- Job: carries a tracked robot on the inside of its rubber track, or holds up the track's top run.
- It turns on a fixed 20 mm axle through two sealed 6204 bearings (20 × 47 × 14). Their outer faces lie 45 mm either side of the track's middle, flush with the roller's ends.
- The axle's centre is 45 mm from the track's inner surface.
- The track has two rows of guide teeth, each 12 to 24 mm from its middle and 18 mm high. They must pass freely.
- A fixed disc, 56 mm across, stands 1 mm off each end.
- Load: 4.5 kN, when the 910 kg machine balances over an edge on one roller a side.
- Surroundings: grit, mud and water.
- Needed: 80 a year.

The axle height fixes a 90 mm diameter, and the bearing faces fix a 90 mm length. I turn the roller from C45 bar and zinc it.

A central groove, 52 mm wide and 52 mm in diameter, clears the guide teeth by 2 mm at the sides and 1 mm at their tips. That leaves two 19 mm rims. They lie largely over the bearings, so the load passes almost straight into them instead of bending the waist.

Each end has a seat 14 mm deep and 46.98 mm across. The bearing's outer ring is pressed in, so it can't creep as the roller turns. Between the seats the bore drops to 40 mm. This makes a shoulder for each bearing and still leaves a 6 mm wall under the groove. Chamfers of 1.5 mm keep the rims' edges from cutting the rubber. The inner edges, at the groove, need them as much as the outer ones: left sharp, they would press 90° corners into the same rubber, right beside the guide teeth. Each rim keeps a running face 16 mm wide.

CAD program (build123d, mm):

```python
"""Roller."""

from build123d import *

LEAD_IN = 0.5
GUIDE_H = 18
GUIDE_GAP, GUIDE_W = 24, 12
ROLLER_R = 45
ROLLER_W = 90
BEARING_D = 47
BEARING_W = 14
SEAT_D = BEARING_D - 0.02
ROLLER_GROOVE = (2 * (ROLLER_R - GUIDE_H - 1), GUIDE_GAP / 2 + GUIDE_W + 2)  # diameter and half width


def outline(points, radius=0, plane=Plane.XY):
    """A polygon with rounded corners; a third number is a corner's own radius."""
    with BuildSketch(plane) as sketch:
        Polygon(*[point[:2] for point in points], align=None)
        for x, y, r in ((*point, radius)[:3] for point in points):
            if r:
                fillet(sketch.vertices().sort_by_distance((x, y, 0))[0], r)
    return sketch.sketch


def lathe(half_section, mode=Mode.ADD):
    """Revolves (diameter, z) points about z."""
    revolve(outline([(d / 2, z) for d, z in half_section], plane=Plane.XZ), Axis.Z, mode=mode)


def stepped(*steps, edge=LEAD_IN, inside=False):
    """(diameter, z) points of steps (diameter, from, to), with a chamfer at both ends."""
    points, way = [(d, z) for d, start, end in steps for z in (start, end)], 2 * edge if inside else -2 * edge
    (d0, z0), (d1, z1) = points[0], points[-1]
    return [(d0 + way, z0), (d0, z0 + edge), *points[1:-1], (d1, z1 - edge), (d1 + way, z1)] if edge else points


def turned(outside, bore=None):
    """A round body from its outside and its bore, both listed with z rising."""
    lathe(outside + (bore[::-1] if bore else [(0, outside[-1][1]), (0, outside[0][1])]))


def bearing_bores():
    end, seat = ROLLER_W / 2, ROLLER_W / 2 - BEARING_W
    return stepped((SEAT_D, -end, -seat), (40, -seat, seat), (SEAT_D, seat, end), inside=True)


end, (waist, groove) = ROLLER_W / 2, ROLLER_GROOVE
with BuildPart() as roller:
    # Each rim is chamfered on both sides, since all four edges press on the rubber
    rims = [stepped((2 * ROLLER_R, *z), edge=1.5) for z in ((-end, -groove), (groove, end))]
    turned(rims[0] + [(waist, -groove), (waist, groove)] + rims[1], bearing_bores())

result = roller.part
```
